A small quadcopter stands on this lower half of its body, which also houses the battery. Sizes in mm from the middle of the rotor square, floor z 0, nose toward −y.
- Upper half: meets at z 18.3, same outline (body 28 wide, arms 8.2, collars 10.6). Lugs outside the collars at (±23, ±23) reach radius 5.95, tops z 19.35. Posts 3 across at (±7.5, ±15.2) take 1.4 x 5 screws from below, heads 2.7.
- Flight board underside: z 18.7.
- Motors: 6 across, ends at z 12.5; leads leave downward and return into the arms.
- Cell: 20 x 22.5 x 8, underside z 6.8, varying by 0.5; rear leads at z 11.1.
- Foam strips under the cell: two, 14 x 5.5 and 3 thick, stuck to the belly at y −8.25 and 5.75.
- Foot stems: 3.2 across, seats z 3.6.
- Lamps: 3 across, radius 23, shining down.
- Nose and tail grooves: |y| 18.75 to 20, floor radii 9.85 and 8.75.
- 14 N up one leg; cell pushes 5.3 N forward.
- Yearly: 100,000.

The shell has to spring over four lugs, stand a 14 N landing and hold a loose-sized cell. ABS does all three in one injection moulding, provided that the latch loops are flat.

Each latch loop has legs free for 4.3 mm that bend 0.31 mm over the lug. If they curved round the collar, their inner corners would lie 0.89 mm from the neutral axis: 3 × 0.89 × 0.31 ÷ 4.3² = 4.5% strain, nearly twice the 2.5% or so that ABS bears for a few openings. So the loop is flat, square to its bend and 0.91 mm thick at the root: 1.5 × 0.91 × 0.31 ÷ 4.3² = 2.3%. Its root reaches in to meet the round collar behind each leg. The cavity steel rises through the loop's eye and the leg's slots, so no slides are needed.

Inside each leg, ribs guide the motor and ledges at z 12.3 stop it in a landing. A slot on the inner side carries the leads up into the arm.

Flat walls with lead-ins leave the cell 0.5 mm on each side. The end walls are tied to the screw towers to take the 5.3 N, and the rear one is lower so that the leads pass over it. The towers end in cups that locate the posts and support the flight board from below. Six slots in the belly let in air.

The part in build123d (millimetres):

```python
"""Lower shell."""

import math
from functools import cache
from build123d import *

SPACING = 46
POD_AT = SPACING / math.sqrt(2)
ROTORS = {"front left": -45, "front right": -135, "rear right": 135, "rear left": 45}  # heading of each arm
ARMS = tuple(ROTORS.values())
SPLIT = 18.3  # parting of the shells, and axis of nose and tail
WALL, RIB = 0.95, 0.9
DRAFT = 0.8
PLAY = 0.15  # between moulded pieces, which stray by 0.1
HALF_LENGTH, HALF_WIDTH, BACK, BELLY = 20, 14, 15.1, 15.2
WAIST = 11.5  # the body is straight this far each way
NOSE_R, TAIL_R = 11.6, 10.5
LIP = 1.6  # the end walls reach in this far, into the grooves of nose and tail
LEAD_IN = 0.3
KEY_H, KEY_OUT = 1, 0.85  # two keys on the parting keep nose and tail level
ARM_ROOT, ARM_W, ARM_UP, ARM_DOWN, ARM_BLEND, COLLAR_BLEND = 12, 4.1, 4.3, 3.6, 1, 0.5
COLLAR_R, COLLAR_LOW, COLLAR_TOP, COLLAR_BORE = 5.3, 13.5, 22.9, 4.25
SLEEVE_R = 4.5
SLEEVE_BORE = 3.5
WINDOW_CORNER = 0.4
LEG_LOW, LEG_TIP_R, LEG_END = 5.7, 2.9, 3.6
SLOT_W, SLOT_TOP = 1.7, 9.1
LOOP_BAR, LOOP_TOP, LOOP_R, LOOP_W, LOOP_OPENING = 19.5, 21.3, 6.8, 6.8, 3.7
LOOP_ROOT, LOOP_INNER, LOOP_FILLET = 15.2, 5.5, 0.4  # the loop is flat and its legs are free for 4.3, so that their 0.3 of travel strains them by 2.3%
LUG_R = 5.95
DUCT_REACH, DUCT_W, DUCT_LOW = 7.5, 4.2, 13.8  # wire duct under each arm
WIRE_SLOT_W, WIRE_SLOT_LOW = 2.4, 10.6
POSTS = [(x * 7.5, y * 15.2) for x in (1, -1) for y in (1, -1)]
POST_D = 3
TOWER_D, WELL_D, SCREW_SEAT = 4.8, 2.9, SPLIT - 1
VENT_W, VENT_L, VENT_PITCH, VENTS = 1.4, 8, 3, 6  # air comes in under the belly and leaves by the tail
FENCE_L, FENCE_TOP, STOP_L, STOP_TOPS = 4, 11.5, 8.5, (11.5, 10.3)  # the cell's bay; the leads pass over its rear wall
MOTOR_D, MOTOR_L, MOTOR_TOP = 6, 15, 27.5  # 0615 coreless motor
FOOT_STEM = 3.2
BOARD_Z = 18.7
CELL_W = 20
CELL_L = 22.5
TERRACE = 2.5
CELL_Z = 6.8
CELL_PLAY = 0.5  # on each side: pouches vary by 0.5
POUCH_Y = -TERRACE / 2
BED_AT = 7
LAMP_AT = 23
LAMP_D = 3
LAMP_SEAT = SPLIT
DOWN = (Align.CENTER, Align.CENTER, Align.MAX)
SLOPE = math.tan(math.radians(DRAFT))
PODS = [Rot(0, 0, heading) * Pos(POD_AT, 0) for heading in ARMS]  # x points outward


def turned(points, axis=Axis.Z, angle=360):
    """A solid of revolution from (radius, height) points; a part turn lies evenly about +x."""
    with BuildPart() as part:
        with BuildSketch(Plane.XZ.rotated((0, 0, -angle / 2 % 180 - 180 * (angle < 360))) if axis == Axis.Z else Plane.XY):
            Polygon(*points, align=None)
        revolve(axis=axis, revolution_arc=angle)
    return part.part


def rib(at, length, width, start, end, turn=0):
    """A drafted block that has the given size at its free end, z = start, and grows toward its root, z = end."""
    grow = 2 * SLOPE * abs(end - start)
    with BuildPart() as part:
        with BuildSketch(Plane(origin=(*at, end), x_dir=(1, 0, 0), z_dir=(0, 0, start - end))):
            Rectangle(length + grow, width + grow, rotation=turn)
        extrude(amount=abs(end - start), taper=DRAFT)
    return part.part


def slot(at, length, width, start, end):
    """A drafted block along x whose free end has round corners."""
    with BuildPart() as part:
        add(rib(at, length, width, start, end))
        fillet(part.faces().sort_by(Axis.Z)[0 if start < end else -1].edges().filter_by(Axis.X), WINDOW_CORNER)
    return part.part


def prism(plane, points, length):
    """An outline on a plane, drawn out evenly to both sides."""
    with BuildPart() as part:
        with BuildSketch(plane):
            Polygon(*points, align=None)
        extrude(amount=length / 2, both=True)
    return part.part


def mirrored(half):
    """A whole outline from its right half."""
    return half + [(-u, v) for u, v in reversed(half)]


def girth(y, full, power, inset):
    """Half a size of the body at y: full along the waist, falling to the round of nose or tail."""
    def outside(at):
        end = NOSE_R if at < 0 else TAIL_R
        return full - (full - end) * (max(abs(at) - WAIST, 0) / (HALF_LENGTH - WAIST)) ** power
    return outside(y) - inset * math.hypot(1, (outside(y + 0.05) - outside(y - 0.05)) / 0.1)


def hull_section(y, side, inset):
    """Half a section of the body: a round back, or a full belly with flat flanks. Flanks and ends lean in from the parting."""
    wide, high = girth(y, HALF_WIDTH, 2.5, inset), girth(y, BACK if side > 0 else BELLY, 2, inset)
    fullness = 2 + (0.2 if side > 0 else 1.35) * (1 - (max(abs(y) - WAIST, 0) / (HALF_LENGTH - WAIST)) ** 2)
    lean, points = SLOPE * y / (HALF_LENGTH - inset), []
    for k in range(13):
        c, s = math.cos(math.pi * k / 12), math.sin(math.pi * k / 12) * (k < 12)
        r = (abs(c) ** fullness + s ** fullness) ** (-1 / fullness)
        points.append(Vector((wide - 0.02 * high * r * s) * r * c, y - lean * high * r * s, SPLIT + side * high * r * s))
    ways = [Vector(-0.02, -lean * way, side * way) * (high * math.pi / 12) for way in (1, -1)]
    crown = Edge.make_spline(points, ways, parameters=list(range(13)), scale=False)
    return Face(Wire([crown, Edge.make_line(points[-1], points[0])]))


@cache
def hull(side, inset=0):
    """The back (side 1) or belly (side -1) of the body, solid, inset from the skin."""
    sections = [hull_section((HALF_LENGTH - inset) * (k / 8 - 1), side, inset) for k in range(17)]
    with BuildPart() as part:
        loft(sections)
    return part.part


@cache
def arm(side, inset=0, end=POD_AT):
    """The top or bottom half of an arm along +x, solid."""
    with BuildPart() as part:
        with BuildSketch(Plane.YZ.offset(ARM_ROOT)):
            with Locations((0, SPLIT)):
                Ellipse(ARM_W - inset, (ARM_UP if side > 0 else ARM_DOWN) - inset)
                Rectangle(12, 6, align=(Align.CENTER, Align.MAX if side > 0 else Align.MIN), mode=Mode.SUBTRACT)
        extrude(amount=end - ARM_ROOT)
    return part.part


def round_arms(part):
    return [Rot(0, 0, heading) * part for heading in ARMS]


def at_pods(part):
    return [pod * part for pod in PODS]


def end_openings(radius_less, length):
    """The round mouths for nose and tail, from the inside of the body outward."""
    inner = HALF_LENGTH - 2
    return [Pos(0, 0, SPLIT) * turned([(0, way * inner), (r - radius_less, way * inner), (r - radius_less, way * (inner + length)), (0, way * (inner + length))], Axis.Y)
            for way, r in ((-1, NOSE_R), (1, TAIL_R))]


def key_seats(side):
    """The ends of the lips are let in for the keys, and chamfered to find the grooves"""
    roof, land = SPLIT + side * KEY_H / 2, WALL / 2 - LEAD_IN
    half = [(land, roof), (WALL / 2 + 0.1, roof + side * (LEAD_IN + 0.1)), (WALL / 2 + 0.1, SPLIT - side)]
    return [Pos(0, way * (HALF_LENGTH - WALL / 2)) * prism(Plane.YZ, mirrored(half), 2 * (r - LIP + KEY_OUT)) for way, r in ((-1, NOSE_R), (1, TAIL_R))]


def blended_arm(side):
    """Half an arm, whose end flows into the collar."""
    with BuildPart() as part:
        add(arm(side))
        add(Pos(POD_AT, 0) * turned([(0, SPLIT), (COLLAR_R - 0.06, SPLIT), (COLLAR_R - 0.26, SPLIT + side * 6), (0, SPLIT + side * 6)]))
        fillet([e for e in part.edges().filter_by(GeomType.BSPLINE) if abs(e.center().Z - SPLIT) > 1], COLLAR_BLEND)
        with Locations((0, 0, SPLIT)):
            Box(2 * POD_AT - COLLAR_R, 3 * ARM_W, 2 * (COLLAR_TOP - SPLIT - 0.2), mode=Mode.INTERSECT)
    return part.part


@cache
def bare_shell(side):
    """Half the body with its four arms, blended at their roots and hollowed."""
    with BuildPart() as part:
        add(hull(side))
        add(round_arms(blended_arm(side)))
        roots = [e for e in part.edges().filter_by(GeomType.BSPLINE) if abs(e.center().Z - SPLIT) > 1 and 6 < abs(e.center().Y) < HALF_LENGTH - 1 and abs(e.center().X) < HALF_WIDTH + 0.1]
        fillet(roots, ARM_BLEND)
        add(hull(side, WALL), mode=Mode.SUBTRACT)
        add(round_arms(arm(side, WALL, POD_AT - COLLAR_R + 0.2)), mode=Mode.SUBTRACT)
        add(end_openings(LIP, 3), mode=Mode.SUBTRACT)
        add(key_seats(side), mode=Mode.SUBTRACT)
    return part.part


def motor_ribs(profile, root):
    """Four ribs between the openings of a pod, from their outline (radius, z); they thicken toward z = root."""
    with BuildPart() as part:
        with BuildSketch(Plane.XZ):
            Polygon(*profile, align=None)
        extrude(amount=RIB, both=True)
        add(rib((COLLAR_R / 2, 0), COLLAR_R + 1, RIB, SPLIT, root), mode=Mode.INTERSECT)
    return [Rot(0, 0, 45 + 90 * k) * part.part for k in range(4)]


@cache
def leg_slots():
    return [Rot(0, 0, turn) * slot((LEG_TIP_R + 1.8, 0), 3, SLOT_W, SLOT_TOP, LEG_END) for turn in (0, 90, -90)]


@cache
def wire_slot():
    """The leads leave the motor downward and climb into the arm here."""
    return rib((-SLEEVE_R + 0.7, 0), 1.6, WIRE_SLOT_W, WIRE_SLOT_LOW, SPLIT)


@cache
def loop_opening():
    """The loop's eye, which runs on down the collar as a shallow flute."""
    flute = turned([(COLLAR_R - 0.25, COLLAR_LOW - 1), (LOOP_R + 1, COLLAR_LOW - 1), (LOOP_R + 1, LOOP_BAR), (COLLAR_R - 0.12, LOOP_BAR)], angle=70)
    return flute & rib((COLLAR_R + 1, 0), 5, LOOP_OPENING, LOOP_BAR, COLLAR_LOW - 1)


@cache
def lower_pod():
    """Lower collar and leg, solid, with the latch loop and the wire duct."""
    with BuildPart() as loop:  # flat, to bend easily; its root reaches in to the round collar behind each leg
        with BuildSketch(Plane.XZ) as side:
            Polygon((COLLAR_R - 1.5, LOOP_ROOT - 1.3), (COLLAR_R - 0.3, LOOP_ROOT - 1.3), (LOOP_INNER + RIB, LOOP_ROOT - 0.2), (LOOP_R, LOOP_TOP - 0.6), (LOOP_R - 0.2, LOOP_TOP),
                    (LUG_R, LOOP_TOP), (LOOP_INNER + 0.18, LOOP_TOP - 0.7), (LOOP_INNER, LOOP_ROOT), (COLLAR_R - 1.5, LOOP_ROOT), align=None)
            fillet(side.vertices().sort_by_distance((LOOP_INNER, LOOP_ROOT))[0], LOOP_FILLET)
            fillet(side.vertices().sort_by_distance((LOOP_INNER + RIB, LOOP_ROOT - 0.2))[0], 1)
        extrude(amount=LOOP_W, both=True)
        with BuildSketch(Plane.YZ) as front:
            with Locations((0, LOOP_TOP + 0.01)):
                Trapezoid(LOOP_W, 10, 90 - 2 * DRAFT, rotation=180, align=(Align.CENTER, Align.MIN))
            fillet(front.vertices(), 1.1)
        extrude(amount=LOOP_R + 1, mode=Mode.INTERSECT)
    with BuildPart() as duct:
        add(rib((-DUCT_REACH + 2, 0), 4, DUCT_W, DUCT_LOW, SPLIT - 2.4))
        fillet(duct.faces().sort_by(Axis.Z)[0].edges().filter_by(Axis.X), 0.6)
    with BuildPart() as pod:
        with BuildSketch(Plane.XZ) as outline:
            Polygon((0, SPLIT), (COLLAR_R, SPLIT), (COLLAR_R - 0.1, COLLAR_LOW), (SLEEVE_R - 0.05, COLLAR_LOW), (SLEEVE_R - 0.23, LEG_LOW),
                    (LEG_TIP_R + 0.15, LEG_END + 0.6), (LEG_TIP_R, LEG_END), (0, LEG_END), align=None)
            fillet([v for v in outline.vertices() if v.X > SLEEVE_R and v.Y < SPLIT - 1], 0.2)
            fillet(outline.vertices().sort_by_distance((SLEEVE_R, LEG_LOW))[0], 0.7)
        revolve(axis=Axis.Z)
        for turn in (26, -26):  # the collar is open behind each leg of the loop, where the core's steel stands
            add(Rot(0, 0, turn) * rib((COLLAR_R - 0.6, 0), 1.6, 1.5, LOOP_ROOT, SPLIT), mode=Mode.SUBTRACT)
        add([loop.part, duct.part])
        add(loop_opening(), mode=Mode.SUBTRACT)
    return pod.part


@cache
def lower_pod_room():
    """Ribs guide the can, ledges stop it in a hard landing, and the foot's stem goes through the floor"""
    guide, ledge, floor, stem = MOTOR_D / 2 + PLAY, MOTOR_TOP - MOTOR_L - 0.2, LEG_END + WALL, FOOT_STEM / 2
    with BuildPart() as room:
        add(Rot(0, 0, 45) * turned([(0, SPLIT), (COLLAR_BORE, SPLIT), (COLLAR_BORE - 0.15, COLLAR_LOW + 1), (SLEEVE_BORE, COLLAR_LOW + 1), (SLEEVE_BORE - 0.21, LEG_LOW + 0.5),
                    (2.2, floor), (stem, floor), (stem, LEG_END + 0.3), (stem + 0.3, LEG_END), (0, LEG_END)]))
        add(motor_ribs([(guide + 0.5, SPLIT), (COLLAR_R, SPLIT), (COLLAR_R, floor), (2.45, floor), (2.6, ledge), (guide, ledge), (guide + 0.07, SPLIT - 1)], floor), mode=Mode.SUBTRACT)
        add(wire_slot())
        add(rib((-DUCT_REACH + WALL + 1.5, 0), 3, WIRE_SLOT_W + 0.1, DUCT_LOW + WALL, SPLIT))
        add(leg_slots())
    return room.part


@cache
def lower_fittings():
    """Screw towers and the cell's bay: flat walls with a lead-in on all four sides. The end walls, which stop the cell in a crash, are tied to the towers"""
    keel = SPLIT - BELLY

    def wall(face, top, length):
        """Its inner face looks toward -y, at y = face."""
        lean = SLOPE * (top - keel)
        outline = [(face - lean / 2, keel), (face + RIB + lean, keel), (face + RIB + 0.05, top), (face + RIB - 0.3, top), (face + lean / 2, top - 1.2)]
        return prism(Plane.YZ, outline, length + 1) & rib((0, face), length, 4, top, keel)

    with BuildPart() as part:
        for turn, top in zip((180, 0), STOP_TOPS):
            add(Rot(0, 0, turn) * wall(CELL_L / 2 + CELL_PLAY, top, STOP_L))
            for way in (1, -1):
                start, end = Vector(way * (STOP_L - RIB) / 2, CELL_L / 2 + CELL_PLAY + 0.6), Vector(way * POSTS[0][0], POSTS[0][1])
                middle, span = (start + end) / 2, end - start
                add(Rot(0, 0, turn) * rib((middle.X, middle.Y), span.length, RIB + 0.05, top - 1.3, keel, math.degrees(math.atan2(span.Y, span.X))))
        for way in (1, -1):
            add([Pos(0, POUCH_Y + way * BED_AT) * Rot(0, 0, turn) * wall(CELL_W / 2 + CELL_PLAY, FENCE_TOP, FENCE_L) for turn in (90, -90)])
        tower = turned([(0, keel), (TOWER_D / 2 + SLOPE * BELLY, keel), (TOWER_D / 2, SPLIT), (0, SPLIT)])
        add([Pos(at) * tower for at in POSTS])
        add(hull(-1, WALL / 2), mode=Mode.INTERSECT)
        cup = turned([(POST_D / 2 + PLAY, SPLIT), (TOWER_D / 2, SPLIT), (TOWER_D / 2, BOARD_Z), (POST_D / 2 + PLAY + 0.05, BOARD_Z)])  # takes the post's end
        add([Pos(at) * cup for at in POSTS])
    return part.part


@cache
def make_lower_shell():
    with BuildPart() as lamp_seat:  # stops the flange, should the lamp work loose
        add(rib((LAMP_AT, 0), RIB + 0.2, 2 * ARM_W, LAMP_SEAT - PLAY, SPLIT - ARM_DOWN))
        add(arm(-1, WALL / 2), mode=Mode.INTERSECT)
    with BuildPart() as shell:
        add(bare_shell(-1))
        add(at_pods(lower_pod()))
        add(round_arms(arm(-1, WALL, POD_AT - COLLAR_R - 0.1)), mode=Mode.SUBTRACT)
        add(at_pods(lower_pod_room()), mode=Mode.SUBTRACT)
        add(lower_fittings())
        add(round_arms(lamp_seat.part))
        with PolarLocations(LAMP_AT, 4, start_angle=45):  # the lamps shine down through these
            with Locations((0, 0, SPLIT)):
                Cone(LAMP_D / 2 + PLAY - 0.05, LAMP_D / 2 + PLAY + 0.07, ARM_DOWN + 0.2, align=DOWN, mode=Mode.SUBTRACT)
        well = turned([(0, 0), (WELL_D / 2 + SLOPE * SCREW_SEAT, 0), (WELL_D / 2, SCREW_SEAT), (0.8, SCREW_SEAT), (0.8, SPLIT), (0, SPLIT)])
        add([Pos(at) * well for at in POSTS], mode=Mode.SUBTRACT)
        with BuildSketch(Plane.XY.offset(CELL_Z)):  # vents under the cell
            with Locations((0, POUCH_Y)), GridLocations(VENT_PITCH, 0, VENTS, 1):
                SlotOverall(VENT_L, VENT_W, rotation=90)
        extrude(amount=-CELL_Z, taper=2, mode=Mode.SUBTRACT)
    return shell.part


result = make_lower_shell()
```
